A robot's turret turns half a turn each way on a grease-filled gearbox, and a 42 mm bundle of cables rises through the middle. Design the fixed part that keeps grease and cables apart and lets the bundle twist freely; we need 2,000 a year. Heights count from the floor of its seat in the base, a recess of Ø136, 8 mm deep, with a Ø82 opening below and an O-ring of 100 mm bore and 3 mm cord let into the floor. Gears with a Ø104 bore spin round the part at up to 750 rpm between 27 and 129 mm, and the turret's lip seal, made for a Ø100 shaft, runs on it between 166 and 178 mm. A rubber boot closes the top.

The seal sets the outside at Ø100, which leaves 2 mm all round inside the spinning gears. I take a 5 mm wall, so the bore is Ø90 and the 42 mm bundle has 24 mm on every side.

The part is turned in C45 from hollow bar, which saves boring out a solid. Its foot is a flange 8 mm thick that fills the recess with 0.16 mm of play on diameter, close enough for the lip seal to follow. The flange covers the O-ring, and four M6 screws on Ø118 sit outside the ring, so grease can't leak past them.

At 184 mm the pipe ends 6 mm above the seal. C45 as turned is too soft where the lip runs, and the lip would wear a groove and leak, so that band is induction-hardened to at least 45 HRC and then ground. A chamfer at the top lets the lip slide on uncut. A seal for Ø100 needs an end of Ø94.5 or less, at no more than 30°, and a 1.5 mm chamfer would narrow it only to Ø97; so this one is 2.75 mm deep and 4.8 mm long, and still ends 1.2 mm above the seal. The bore's top edge has a 1 mm chamfer, because the boot goes in there; 1.25 mm of the wall's end stays flat, where a 2 mm chamfer would leave only 0.25 mm.

CAD program (FreeCAD, mm):

```python
"""Cable pipe."""

import math
import FreeCAD as App
import Part
from FreeCAD import Vector

EASY_PLAY = 0.16
M6_CLEAR = 6.6


def polar(radius, angle):
    return radius * math.cos(math.radians(angle)), radius * math.sin(math.radians(angle))


def circle_of(d, count, first=0):
    return [polar(d / 2, first + 360 * k / count) for k in range(count)]


PIPE_D, PIPE_BORE, PIPE_FLANGE, PIPE_FLANGE_T, PIPE_LENGTH = 100, 90, 136, 8, 184
LIP_LEAD, LIP_LEAD_LENGTH = 2.75, 4.8  # the seal's lip slides on over this, at just under 30 degrees; its track is induction-hardened to at least 45 HRC, then ground
PIPE = [
    (PIPE_BORE / 2, 0, 1.5),
    ((PIPE_FLANGE - EASY_PLAY) / 2, 0, 0.5),
    ((PIPE_FLANGE - EASY_PLAY) / 2, PIPE_FLANGE_T, 0.5),
    (PIPE_D / 2, PIPE_FLANGE_T),
    (PIPE_D / 2, PIPE_LENGTH - LIP_LEAD_LENGTH),
    (PIPE_D / 2 - LIP_LEAD, PIPE_LENGTH),
    (PIPE_BORE / 2, PIPE_LENGTH, 1),
]
PIPE_BOLTS = circle_of(118, 4, 45)


def chamfered(corners):
    """An outline with its chamfers worked out as corners."""
    points = [Vector(corner[0], 0, corner[1]) for corner in corners]
    out = []
    for k, corner in enumerate(corners):
        here = points[k]
        if len(corner) > 2:
            for other in (points[k - 1], points[(k + 1) % len(points)]):
                out.append(here + (other - here).normalize() * corner[2])
        else:
            out.append(here)
    return out


def turned(corners):
    """Revolves an outline of (radius, height) corners about the Z axis."""
    points = chamfered(corners)
    face = Part.Face(Part.makePolygon(points + points[:1]))
    return face.revolve(Vector(0, 0, 0), Vector(0, 0, 1), 360)


pipe = turned(PIPE)

# flange screws
holes = [Part.makeCylinder(M6_CLEAR / 2, PIPE_FLANGE_T, Vector(x, y, 0)) for x, y in PIPE_BOLTS]
pipe = pipe.cut(holes)

result = pipe
Part.show(result)
```
